- Keeps the enamelled wires of a 460 V motor off the steel of one stator slot.
- The slot, measured from the motor's axis: flat sides 3.8 mm apart at radius 24, widening outward to a round bottom of 2.87 mm radius centred at 31.6. It is 45 mm long, and open toward the axis through a narrow mouth.
- Wires are drawn in through the mouth; a separate wedge goes in with them and closes it.
- The end turns begin 3 mm beyond each end of the slot.
- Slot area is scarce: 49 mm², shared with the copper.
- Sharp stamped edges at both ends; dipped in varnish and baked.
- 24 in each motor, 144,000 a year.

The liner has to insulate and still leave room for copper. Polyester film 0.25 mm thick takes about 6 mm² of the slot's 49 mm².

It is cut flat on a steel-rule die and folded hot over a blade of the slot's shape, so it lies against both sides and the round bottom. The side toward the axis stays open for the wires.

The length is 50 mm. That leaves 2.5 mm standing out at each end, where the wires bend over the sharp edge of the steel, and it stops 0.5 mm short of the end turns.

CAD program (FreeCAD, mm):

```python
"""Slot liner."""

import FreeCAD as App
import Part
from FreeCAD import Vector
from math import cos, radians, sin

STACK_H = 45
SLOTS = 24
TOOTH_W = 2.5
SLOT_TOP = 24
SLOT_CENTRE = 31.6
FILM_T, CUFF = 0.25, 2.5  # the film's thickness, and the length standing out at each end of the slot


def slot_radius(x, count=SLOTS, tooth=TOOTH_W):
    """The radius of the circle at x that touches both flanks of a slot between parallel teeth."""
    return x * sin(radians(180 / count)) - tooth / 2


def slot(start, inset=0):
    """A round-bottomed stator slot along +x between parallel teeth."""
    half, r = radians(180 / SLOTS), slot_radius(SLOT_CENTRE) - inset
    y = (slot_radius(start) - inset) / cos(half)
    x_end, y_end = SLOT_CENTRE - r * sin(half), r * cos(half)
    low, high = Vector(x_end, -y_end, 0), Vector(x_end, y_end, 0)
    bottom = Part.Arc(low, Vector(SLOT_CENTRE + r, 0, 0), high).toShape()
    sides = Part.makePolygon([high, Vector(start, y, 0), Vector(start, -y, 0), low])
    return Part.Face(Part.Wire([bottom] + sides.Edges))


height = Vector(0, 0, STACK_H + 2 * CUFF)
liner = slot(SLOT_TOP).extrude(height)
liner = liner.cut(slot(SLOT_TOP - 1, FILM_T).extrude(height))

result = liner
Part.show(result)
```
